The rear of our marking robot rides on two bought swivel casters under a 5 mm deck. The deck alone is thin for their stems, so design a piece that goes between casters and deck.

Take x forward from the drive axle, y from the centreline and z from the floor. The casters have M12 stems at x -334, y ±125, a 76 mm round top and a height of 125 mm; the deck's underside is at z 130. The wheel trails its stem by 40 mm, and one caster may carry 165 N on uneven floor. The chassis side plates, inner faces at y ±165, end at x -272.

An electronics tray on top of the deck is held by four M4 screws from above, at x -364, y ±96 and x -312, y ±86. There is no room for loose nuts near the casters. Ten a year.

The heights settle the thickness: 130 less 125 leaves 5 mm. One plate across both casters is simpler than two pads, and it carries the tray's threads as well.

It is 106 x 330 mm, laser-cut from aluminium 6061. It reaches 10 mm behind the casters' round tops and 20 mm ahead of them, so they bear on it fully, and it stops 4 mm short of the side plates' ends. The stems pass through 13 mm holes and clamp plate and deck together.

A caster's 165 N at 40 mm trail bends its stem with 6.6 N m. Across the stem hole 93 mm of plate remain, so even without the deck's help the stress is about 17 MPa.

The four tray screws get M4 threads tapped through the plate. No nut has to be held beside a caster.

The model, in CadQuery:

```python
"""Caster plate. z = 0 is its underside, 125 above the floor; x and y are the robot's."""

import cadquery as cq

sides = (-1, 1)  # right, left
caster_x = -334
caster_y = 125
caster_hole = 13
caster_plate_x, caster_plate_w = (-382, -276), 330
plate_t = 5
tray_screws = [(x, s * y) for x, y in ((-364, 96), (-312, 86)) for s in sides]

plate = (
    cq.Workplane("XY")
    .center(sum(caster_plate_x) / 2, 0)
    .rect(caster_plate_x[1] - caster_plate_x[0], caster_plate_w)
    .extrude(plate_t)
    .edges("|Z")
    .fillet(8)
)
caster_holes = (
    cq.Workplane("XY")
    .pushPoints([(caster_x, s * caster_y) for s in sides])
    .circle(caster_hole / 2)
    .extrude(plate_t)
)
screw_holes = (
    cq.Workplane("XY")
    .pushPoints(tray_screws)
    .circle(4 / 2)  # M4
    .extrude(plate_t)
)

result = plate.cut(caster_holes).cut(screw_holes)
```
